A servo motor's front bearing must not shift along its axis; this part holds it in its seat.

Take the bearing's rear face as zero. The outer ring is 32 outside and about 28 inside; the inner ring, 20.4 outside, turns, as does a 19 mm shaft collar behind it. The hub round the bearing is about 37 outside and ends 0.2 mm before zero. Three M3 screws come through ribs beside it, from the front, on a 40 mm circle, evenly spaced, and end 2 mm behind zero. There is no room for nuts: live windings start at 3.5 mm. The surrounding bore is 53, but from 1.1 mm behind zero plastic lugs on the winding's insulator leave only 49.6.

A preload spring steadily pushes the bearing forward with 32 N, onto a shoulder in its seat. What pushes it back, against this part, is knocks on the shaft in handling. Casing temperature reaches 90 °C. 3,000 a year.

A flat ring does the job, so I laser-cut it from 2 mm S355, which needs no tool of its own. It is then drilled and tapped in a jig and zinc plated.

The threads are in the plate itself, because nuts would come too near the windings. Two millimetres gives four turns of M3 thread, ends flush with the screws and leaves 1.5 mm to the copper.

The bore is 27. It covers the whole width of the bearing's outer ring and stays 3.3 mm clear of the turning inner one. The outside is 47.5, which puts 2.25 mm of steel beyond each thread and clears the insulator's lugs by 1 mm.

The plate bridges the 0.2 mm gap to the hub, so the screws press it on the bearing and nowhere else. They are tightened to only 0.5 N m, to keep it from bending. That is still about 800 N each, or 2,400 N together, which a knock on the shaft must overcome before the bearing leaves its shoulder. The spring's 32 N pushes the same way as the plate and doesn't load it.

The part in build123d (millimetres):

```python
"""Bearing retainer."""

import math
from build123d import *

FRONT_LIP_D = 27
RETAINER_D = 47.5
RETAINER_T = 2
RETAINER_CIRCLE = 40


def polar(radius, degrees):
    return radius * math.cos(math.radians(degrees)), radius * math.sin(math.radians(degrees))


def circle_of(diameter, count, start=0):
    return [polar(diameter / 2, start + 360 * k / count) for k in range(count)]


RETAINER_HOLES = circle_of(RETAINER_CIRCLE, 3)

with BuildPart() as retainer:
    with BuildSketch():
        Circle(RETAINER_D / 2)
        Circle(FRONT_LIP_D / 2, mode=Mode.SUBTRACT)
    extrude(amount=RETAINER_T)
    with Locations(*RETAINER_HOLES):
        Hole(3 / 2)

result = retainer.part
```
